Design the panel that closes the rear and left side of a benchtop bath's cabinet. Sizes in mm: x from the middle, y from the deck's rear edge, z from the bench.

- Frame: rear face y = 7, underside z = 10, front face y = 448. M4 threads: rear (x 0, z 247.5); underside (x -101, y 105 and 350); front (x -102, z 20.5 and 257).
- The right side is a separate panel, lying outside x = 118. M4 screws at y = 20, z = 65, 240 and 415 hold it to this one.
- The front panel plugs into grommets for 8 mm holes at x = -104, z = 60 and 400.
- The deck's rim hangs down to z = 430.5, its inner face at x = -123.5. Foam behind the side presses it outward.
- The panel must come off on the bench, with the deck in place.
- 115 V wiring runs behind the panel. The frame is earthed, and the panel must be bonded to it.
- 120 m³/h of warm air leaves here, at 2 m/s at most. No opening may pass a 12 mm finger.
- 1,500 a year.

The panel is 1 mm steel, punched, bent and powder-coated. It has 366 like vents, which suits a turret punch. Each is 7.5 mm square, 10.6 mm across the corners, so no 12 mm finger passes. Together they open 366 x 56 = 20,500 mm², and 120 m³/h leaves at 1.6 m/s.

Coated all over, the panel would have no sure earth: powder would lie under the screws' heads and between panel and frame, and the 5.5 mm holes clear the threads. A loose live wire could make it live. So a 30 mm circle round the rear screw's hole is masked on the inside and stays free of powder, and the screw pulls its bare steel against the frame. The powder round the circle, up to 0.1 mm thick, holds the sheet off at first. Across 30 mm, about 0.6 kN bends the sheet that far, and an M4 screw done up to 2 N m pulls with some 2.5 kN. Across 12 mm, little more than the screw's 8 mm head, the sheet would be too stiff to touch. A smear of contact grease keeps rust from the bare steel.

The side ends at z = 435.5, 5 mm up behind the deck's rim, which hides the edge. Its lower edge is at z = 9. Once unscrewed, the panel can sink those 5 mm before it meets the bench, and then comes out from behind the rim.

A 5 mm lip along the top points outward and ends 0.5 mm short of the rim, so the foam has little to push before the side is steady.

The other flanges are 24 mm wide. One goes under the base and one across the frame's front, where the screws and grommets are. The third runs forward at the right rear corner, with its outer face at x = 118, and carries the threads for the right panel.

CAD program (build123d, mm):

```python
"""Wrapper. Its origin lies at x = 0, y = 6, z = 9 in the brief's sizes."""

from build123d import *

THIN = 1
BEND_R = 1.5
WIDE = 5.5
CLINCH = {3: 4.2, 4: 5.4, 6: 8.7}  # holes for clinch nuts
DECK_Z = 448
RIM = 17.5
CASE_W, REAR, SEAM, SEAM_GAP = 238, 6, 450, 2
SIDE_END = SEAM - SEAM_GAP / 2
BASE_Z, CRADLE_Z = 10, 268
CASE_Z = BASE_Z - THIN
TUCK = 5  # of the sides behind the deck's rim: less than the feet are high, so they drop out on the bench
CASE_H = DECK_Z - RIM + TUCK - CASE_Z
VENT, RELIEF = 7.5, 2
RETURN, TOP_LIP, LAP_Z = 24, 5, 45  # flanges of the sides, and the foot of their lap
REAR_VENTS = ((0, 116), 10, 9, 19)  # middle, pitch, columns, rows
SIDE_VENTS = ((244.5, 127), 14.5, 13, 15)
REAR_SCREW = (0, 247.5)
CATCH_GROMMET = (8, 5, 11)


def pairs(x, *ys):
    return [(side * x, y) for y in ys for side in (-1, 1)]


SKIRT_SCREWS = pairs(101, 105, 350)
FRONT_SCREWS, CATCHES = pairs(102, BASE_Z + 10.5, CRADLE_Z - 11), pairs(104, 60, 400)  # x and z
LAP_SCREWS = [(REAR + 14, z) for z in (65, 240, 415)]  # y and z
CUT = Mode.SUBTRACT
ABOVE = (Align.CENTER, Align.CENTER, Align.MIN)
UP, DOWN, AFT, FORE, LEFT, RIGHT = (0, 0, 1), (0, 0, -1), (0, -1, 0), (0, 1, 0), (-1, 0, 0), (1, 0, 0)


def plan(y0, z=0):
    """Plane for the product's x and y on a piece whose origin lies at y0."""
    return Plane((0, -y0, z))


def wall(y, z0=0):
    """Plane for the product's x and z on a piece whose origin lies at z0."""
    return Plane((0, y, -z0), RIGHT, AFT)


def flank(x, y0=0, z0=0):
    """Plane for the product's y and z on a piece whose origin lies at y0, z0."""
    return Plane((x, -y0, -z0), FORE, RIGHT)


def pierce(plane, shape, places, depth=2.5):
    """Cuts a hole (a diameter), a window (width, height) or a sketch at each place."""
    if not isinstance(shape, Sketch):
        with BuildSketch(mode=Mode.PRIVATE) as opening:
            Rectangle(*shape) if isinstance(shape, tuple) else Circle(shape / 2)
        shape = opening.sketch
    punch = extrude(Pos(0, 0, -depth) * shape, 2 * depth, dir=UP, mode=Mode.PRIVATE)
    with Locations(*[plane.location * Pos(*p) for p in places]):
        add(punch, mode=CUT)


def vents(middle, pitch, columns, rows):
    return [(middle[0] + pitch * (i - (columns - 1) / 2), middle[1] + pitch * (j - (rows - 1) / 2)) for j in range(rows) for i in range(columns)]


def flange(edge, out, up, length, height, t, r=BEND_R, wider=0, corner=0):
    """A right-angled bend and its leg; edge is the middle of the line where the outer faces would meet."""
    with BuildPart(mode=Mode.PRIVATE) as leg:
        with BuildSketch(Plane.XZ):
            with Locations((-r - t, r + t)):
                Circle(r + t)
                Circle(r, mode=CUT)
                Rectangle(r + t, r + t, align=(Align.MIN, Align.MAX), mode=Mode.INTERSECT)
        extrude(amount=length / 2, both=True)
        with Locations((-t / 2, 0, r + t)):
            Box(t, length + 2 * wider, height - r - t, align=ABOVE)
        if corner:
            fillet(leg.edges().filter_by(Axis.X).group_by(Axis.Z)[-1], corner)
    return Plane(edge, out, up) * leg.part


def case_side(side, start):
    """A side of the cabinet, with a skirt under the base, a lip behind the deck's rim and a return that is screwed to the frame's front."""
    x, depth, bend, inward = side * CASE_W / 2, SIDE_END - REAR, BEND_R + THIN, (-side, 0, 0)
    skirt = depth - 94
    with BuildPart(mode=Mode.PRIVATE) as panel:
        with Locations((x - side * THIN / 2, start)):
            Box(THIN, depth - bend - start, CASE_H, align=(Align.CENTER, Align.MIN, Align.MIN))
        pierce(flank(x), (skirt + 2 * RELIEF, 2 * bend), [(depth / 2, 0), (depth / 2, CASE_H)])
        add(flange((x, depth / 2, 0), DOWN, inward, skirt, RETURN, THIN))
        add(flange((x - side * THIN, depth / 2, CASE_H), UP, (side, 0, 0), skirt, TOP_LIP, THIN))
        add(flange((x, depth, CASE_H / 2), FORE, inward, CASE_H, RETURN, THIN))
        pierce(flank(x, REAR, CASE_Z), (VENT, VENT), vents(*SIDE_VENTS))
        pierce(plan(REAR), WIDE, SKIRT_SCREWS)
        pierce(wall(depth, CASE_Z), WIDE, FRONT_SCREWS)
        pierce(wall(depth, CASE_Z), CATCH_GROMMET[0], CATCHES)
    return panel.part


bend, right, lap = BEND_R + THIN, CASE_W / 2 - THIN, CASE_Z + CASE_H - LAP_Z
with BuildPart() as wrapper:
    with Locations((right, 0)):
        Box(CASE_W - THIN - bend, THIN, CASE_H, align=(Align.MAX, Align.MIN, Align.MIN))
    pierce(wall(0), (2 * bend, lap + 2 * RELIEF), [(right, CASE_H - lap / 2)])
    add(flange((right, 0, CASE_H - lap / 2), RIGHT, FORE, lap, RETURN, THIN))  # under the right side
    add(flange((-CASE_W / 2, 0, CASE_H / 2), LEFT, FORE, CASE_H, RETURN, THIN))
    add(case_side(-1, RETURN))
    pierce(wall(0, CASE_Z), (VENT, VENT), vents(*REAR_VENTS))
    pierce(wall(0, CASE_Z), WIDE, [REAR_SCREW])  # a 30 mm circle round it is masked from powder on the inside, and earths the panel
    pierce(flank(right, REAR, CASE_Z), CLINCH[4], LAP_SCREWS)

result = wrapper.part
```
